A bathroom cabinet hangs by two steel hooks, each on a part like this fixed to solid masonry; 20,000 are needed a year. Each hook puts 958 N straight down. It is 10 mm wide, and its tip drops 10 mm behind whatever holds it, filling the space from 1 to 5 mm off the wall. The hanger's housing starts 10 mm off the wall.

The hook's centre is 9.5 mm from the cabinet side's inner face, where a recess gives another 10 mm of room towards the side. The buyer drills by hand, so a few millimetres of sideways error must not matter, and the hook must not slide off sideways. The wall takes 4 mm screws in 6 mm plugs. Steam reaches it.

I stamp it from 3 mm mild steel and zinc plate it. The flat lies on the wall, and a 45° joggle lifts the lip so that its back stands 5 mm off, enough for the hook's tip. The lip's face is then 8 mm out, 2 short of the housing. Its straight part is 12 mm high for a bite of 10.

The load acts 5 mm in front of the flat's mid-plane: 958 × 5 / (45.5 × 3² / 6) = 70 MPa across the top screw hole, if the whole width shares it. The hook sits off centre, so the real peak is higher, but S235 yields at 235.

The plate reaches 5 mm into the recess, leaving 5 for error. Ears 5 mm wide and 6 high stop the hook at both ends, with 4.5 mm to spare on the near side. Three 4.5 mm holes, 50 mm apart, share the load at 319 N each and keep the plugs from splitting the wall between them.

CAD program (CadQuery, mm):

```python
"""Wall plate. It lies on the wall at z = 0; the joggled lip takes the hanger's hook, and an ear at each end keeps it on."""

from math import cos, radians, sin
import cadquery as cq

PLUG_PITCH, PLATE_MARGIN, PLATE_HOLE = 50, 9, 4.5
PLATE_HOLES = [(0, PLATE_MARGIN + k * PLUG_PITCH) for k in range(3)]
PLATE_WIDTH, PLATE_SHEET, PLATE_FLAT, PLATE_LIP = 50, 3, 2 * (PLUG_PITCH + PLATE_MARGIN), 12
PLATE_OFFSET = 5
PLATE_ANGLE = 45
EAR_WIDTH, EAR_HEIGHT = 5, 6
PLATE_SLOPE = (PLATE_OFFSET - 3 * PLATE_SHEET * (1 - cos(radians(PLATE_ANGLE)))) / sin(radians(PLATE_ANGLE))
PLATE_HEIGHT = PLATE_FLAT + 3 * PLATE_SHEET * sin(radians(PLATE_ANGLE)) + PLATE_SLOPE * cos(radians(PLATE_ANGLE)) + PLATE_LIP
SHEET_CORNER = 2

# run and rise of a bend, per unit of its radius
run, rise = sin(radians(PLATE_ANGLE)), 1 - cos(radians(PLATE_ANGLE))
inner, outer = PLATE_SHEET, 2 * PLATE_SHEET
slope = (PLATE_SLOPE * cos(radians(PLATE_ANGLE)), PLATE_SLOPE * sin(radians(PLATE_ANGLE)))

plate = (
    cq.Workplane("YZ")
    .lineTo(PLATE_FLAT, 0)
    .tangentArcPoint((outer * run, outer * rise))
    .line(slope[0], slope[1])
    .tangentArcPoint((inner * run, inner * rise))
    .line(PLATE_LIP + EAR_HEIGHT, 0)
    .line(0, PLATE_SHEET)
    .line(-(PLATE_LIP + EAR_HEIGHT), 0)
    .tangentArcPoint((-outer * run, -outer * rise))
    .line(-slope[0], -slope[1])
    .tangentArcPoint((-inner * run, -inner * rise))
    .lineTo(0, PLATE_SHEET)
    .close()
    .extrude(PLATE_WIDTH / 2, both=True)
)

notch = (
    cq.Workplane("XY", origin=(0, PLATE_HEIGHT, PLATE_OFFSET))
    .box(PLATE_WIDTH - 2 * EAR_WIDTH, EAR_HEIGHT, PLATE_SHEET, centered=(True, False, False))
)
plate = plate.cut(notch).edges("|Z").fillet(SHEET_CORNER)

holes = cq.Workplane("XY").pushPoints(PLATE_HOLES).circle(PLATE_HOLE / 2).extrude(PLATE_SHEET)

result = plate.cut(holes)
```
